The front camera and its light sensor need a mount at the tip of the robot's boom. Datum is the upright plane where the boom's tubes end, on the centre line, at the height of the two upper tubes.

These are 25.4 mm square aluminium tubes at y = ±20, splayed 30 degrees, so each covers 5 to 35 mm from the centre. A third tube ends at y = 0, 27 mm lower. All three end flat on the plane and are joined for good.

The camera, 62 mm wide and 0.53 kg with its lens, stands in front, from 23 to 109 mm up. It has two M4 threads in its back, at y = ±12 and 66 mm up. The sensor has an M8 stud. Its seat lies 30 mm behind the plane and 120 mm up, with the axis leaning 24 degrees rearward. Rain and vibration. 25 a year.

One folded sheet can serve all five neighbours. I use 5052 at 3.04 mm: it bends without cracking, welds to the tubes and stands rain bare.

The upright part is 84 mm wide, which leaves 7 mm outside the splayed tubes for their welds, and it reaches about 10 mm below the lowest tube. Two 4.5 mm holes let the camera be screwed on from behind, above the tubes, where a key has room.

The upper end folds back as a 52 mm tab that falls 24 degrees. The sensor then stands square on it at the asked lean, with no wedge. Its 9 mm hole is 16 mm from the tab's end, and the nut goes underneath. The inside bend radius is 4 mm.

The part in build123d (millimetres):

```python
"""Nose plate. The brief's datum lies at x = -1905, y = 0, z = 1595; x points rearward and z up."""

import math
from build123d import *

SIDES = (-1, 1)
UP = (0, 0, 1)
AFT = (1, 0, 0)
RIGHT = (0, 1, 0)
ON_BASE = (Align.CENTER, Align.CENTER, Align.MIN)
BRACKET_T = 3.04
CLEAR = {3: 3.4, 4: 4.5, 5: 5.5, 6: 6.6, 8: 9, 10: 11, 12: 13, 16: 16.5, 20: 20.5}
CAMERA_SCREWS = 24
NOSE_X = -1905
NOSE_W = 84
NOSE_LOW = 1544
NOSE_HIGH = 1730
NOSE_TAB = 52
NOSE_CAMERA = (62, 62, 86)
NOSE_CAMERA_Z = 1618
STALK_LEAN = 24


def polar(radius, angle):
    return radius * math.cos(math.radians(angle)), radius * math.sin(math.radians(angle))


def at(x, y, z, axis=UP, across=None):
    """A place whose z lies along axis, and whose x along across."""
    return Location(Plane((x, y, z), x_dir=across or (RIGHT if axis[0] else AFT), z_dir=axis))


def peg(d, length, *places, mode=Mode.ADD):
    """Adds a cylinder that stands on each place."""
    with Locations(*places or [(0, 0, 0)]):
        Cylinder(d / 2, length, align=ON_BASE, mode=mode)


def drill(d, length, *places):
    peg(d, length, *places, mode=Mode.SUBTRACT)


def folded(plane, points, t, length, radius=None):
    """Sheet of thickness t, folded along points and drawn out along the plane's normal; the metal lies left of the line."""
    radius = radius or t
    line = [Vector(p) for p in points]
    normals = [Vector(a.Y - b.Y, b.X - a.X).normalized() for a, b in zip(line, line[1:])]
    pairs = list(zip(normals[:1] + normals, normals + normals[-1:]))
    other = [p + (m + n) * (t / (1 + m.dot(n))) for p, (m, n) in zip(line, pairs)]
    lefts = [m.cross(n).Z > 0 for m, n in pairs[1:-1]]
    with BuildPart() as sheet:
        with BuildSketch(plane):
            with BuildLine():
                FilletPolyline(*line, radius=[radius + t * left for left in lefts])
                FilletPolyline(*other, radius=[radius + t * (not left) for left in lefts])
                Line(line[0], other[0])
                Line(line[-1], other[-1])
            make_face()
        extrude(amount=length, dir=plane.z_dir)
    return sheet.part


STALK_SEAT = Pos(NOSE_X - BRACKET_T, 0, NOSE_HIGH) * Rot(0, STALK_LEAN, 0) * Pos(NOSE_TAB - 16, 0, 0)
NOSE_SCREWS = [at(NOSE_X, s * CAMERA_SCREWS / 2, NOSE_CAMERA_Z + NOSE_CAMERA[2] / 2, AFT) for s in SIDES]

front, (run, fall) = NOSE_X - BRACKET_T, polar(NOSE_TAB, STALK_LEAN)
with BuildPart() as nose:
    add(folded(Plane.XZ.offset(-NOSE_W / 2), [(front + run, NOSE_HIGH - fall), (front, NOSE_HIGH), (front, NOSE_LOW)], BRACKET_T, NOSE_W, 4))
    drill(CLEAR[4], BRACKET_T, *[p * Pos(0, 0, -BRACKET_T) for p in NOSE_SCREWS])
    drill(CLEAR[8], BRACKET_T + 2, STALK_SEAT * Pos(0, 0, -BRACKET_T - 1))

result = nose.part
```
